Four posts hold the two plates of a spring-driven switch mechanism apart and in line. Shafts run in bushes in both plates, so the plates' holes must stay opposite each other.

The rear plate is 6 thick, the front plate 4, and their inner faces are 92 apart. Each post fits a 12 mm hole in both plates. Seen from the front, with x from the cubicle's middle and z from the floor, the holes are at (-68, 1346), (-68, 1085), (228, 1346) and (196, 1019).

At worst the largest spring, 2.4 kN, puts 1.4 kN sideways on the front plate; count on 350 N a post, applied suddenly. The front plate must come off for service. Indoors, 3200 a year.

A post that both spaces and locates wants accurate shoulders, which turning gives in one piece. Free-cutting steel, zinc plated, is strong enough.

The body is 16 across and exactly 92 long between shoulders. A spigot of 11.95 at each end lines the plates up. It is 3.5 long, so it stays below even the 4 mm plate, and the bolt's washer clamps the plate and not the spigot. Each end has an M8 thread, 16 deep, so either plate comes off by itself.

Applied suddenly, 350 N acts like up to 700 N. With both ends held, this bends the post with 700 × 92 / 2 = 32 Nm. Where the thread hollows the body that is about 85 MPa, against a yield point of some 375 MPa for drawn bar, and the plates shift by some 0.07 mm.

The part in OpenSCAD (millimetres):

```openscad
// Post. Its spigots line the two plates up.
// Here z runs along the post, from the rear plate's inner face to the front plate.

$fn = 96;
eps = 0.01;

POINT_ANGLE = 140;
PITCH = 1.25;  // M8
REAR_PLATE_Y = 46;
FRONT_PLATE_Y = -52;
REAR_T = 6;
REAR_FACE_Y = REAR_PLATE_Y - REAR_T;
PLATE_GAP = REAR_FACE_Y - FRONT_PLATE_Y;
POST_D = 16;
POST_SPIGOT = [12, 3.5];

lead = 0.5;  // chamfer at each end
spigot_r = (POST_SPIGOT[0] - 0.05) / 2;
length = POST_SPIGOT[1];

function core_drill(d) = round((d - PITCH + 0.01) * 10) / 10;

// Ends in the drill's point, under the origin.
module blind_hole(d, depth) {
    rotate_extrude()
        polygon([
            [0, eps],
            [d / 2, eps],
            [d / 2, -depth],
            [0, -depth - d / 2 / tan(POINT_ANGLE / 2)]
        ]);
}

// A blind thread under the origin, with its core hole two pitches deeper.
module tapped(d, depth) {
    blind_hole(core_drill(d), depth + 2 * PITCH);
    translate([0, 0, -depth])
        cylinder(d = d, h = depth + eps);
}

module shaft() {
    rotate_extrude()
        polygon([
            [0, -length],
            [spigot_r - lead, -length],
            [spigot_r, -length + lead],
            [spigot_r, 0],
            [POST_D / 2, 0],
            [POST_D / 2, PLATE_GAP],
            [spigot_r, PLATE_GAP],
            [spigot_r, PLATE_GAP + length - lead],
            [spigot_r - lead, PLATE_GAP + length],
            [0, PLATE_GAP + length]
        ]);
}

difference() {
    shaft();
    translate([0, 0, -length])
        rotate([180, 0, 0])
            tapped(8, 16);
    translate([0, 0, PLATE_GAP + length])
        tapped(8, 16);
}
```
